- Two of these, one on each side, hang a sealed window breaker under a bracket on a drone.
- Datum: the bracket's rear screw. Forward and up are positive.
- Bracket: 16 thick, M3 threads at (0, 0) and (23, -20).
- The bracket sits on a rail, 25 deep and 20 high, whose front is 13.5 behind the datum and whose top is 2 below it. The cheek must clear it.
- Breaker: 16 wide, 0.37 kg, its centre of mass 44 forward, M3 threads at (0, -45) and (28, -45). Its barrel points forward.
- The breaker must be exchangeable with a hand tool after use.
- Loads: about 50 N in a hard landing, and the recoil of a shot along the barrel. The supplier hasn't given the recoil, so it is to be measured.
- Rain, smoke and sunlight.
- 400 a year.

Bracket and breaker are equally wide, so a flat plate on each side joins them without a bend or spacer. It is laser-cut from 2 mm 6061-T6 and anodised against weather.

Four plain 3.4 holes take M3 screws. With two in each neighbour, neither can swing. Taking off one cheek and the breaker's screws in the other frees the unit.

The outline keeps the hole centres at least 7 from every edge. The breaker's mass lies ahead of its screws, so 50 N puts 50 x 44 / 28 = 79 N on the front pair, about 39 N on each cheek. The landing therefore doesn't decide the thickness. Recoil might: it pushes the lower pair of holes back against the upper, 25 and 45 higher, and the plate takes it in its own plane, where it is stiffest. This remains to be tested.

A narrow tail, 7 to 11 high, runs back 31 along the bracket.

The model, in build123d:

```python
"""Breaker cheek. x points backward and y up; the bracket's rear screw is at (-282, 371)."""

from build123d import *

BREAKER_CHEEK_T = 2
BREAKER_CHEEK = [(-242, 371), (-242, 378), (-278, 383), (-319, 351), (-319, 317), (-273, 317), (-273, 371)]
BREAKER_SCREWS = [(-282, 371), (-305, 351), (-282, 326), (-310, 326)]
CLEAR = {3: 3.4, 4: 4.5, 5: 5.5, 6: 6.6}

with BuildPart() as p:
    with BuildSketch():
        Polygon(*BREAKER_CHEEK, align=None)
        with Locations(*BREAKER_SCREWS):
            Circle(CLEAR[3] / 2, mode=Mode.SUBTRACT)
    extrude(amount=BREAKER_CHEEK_T / 2, both=True)

result = p.part
```
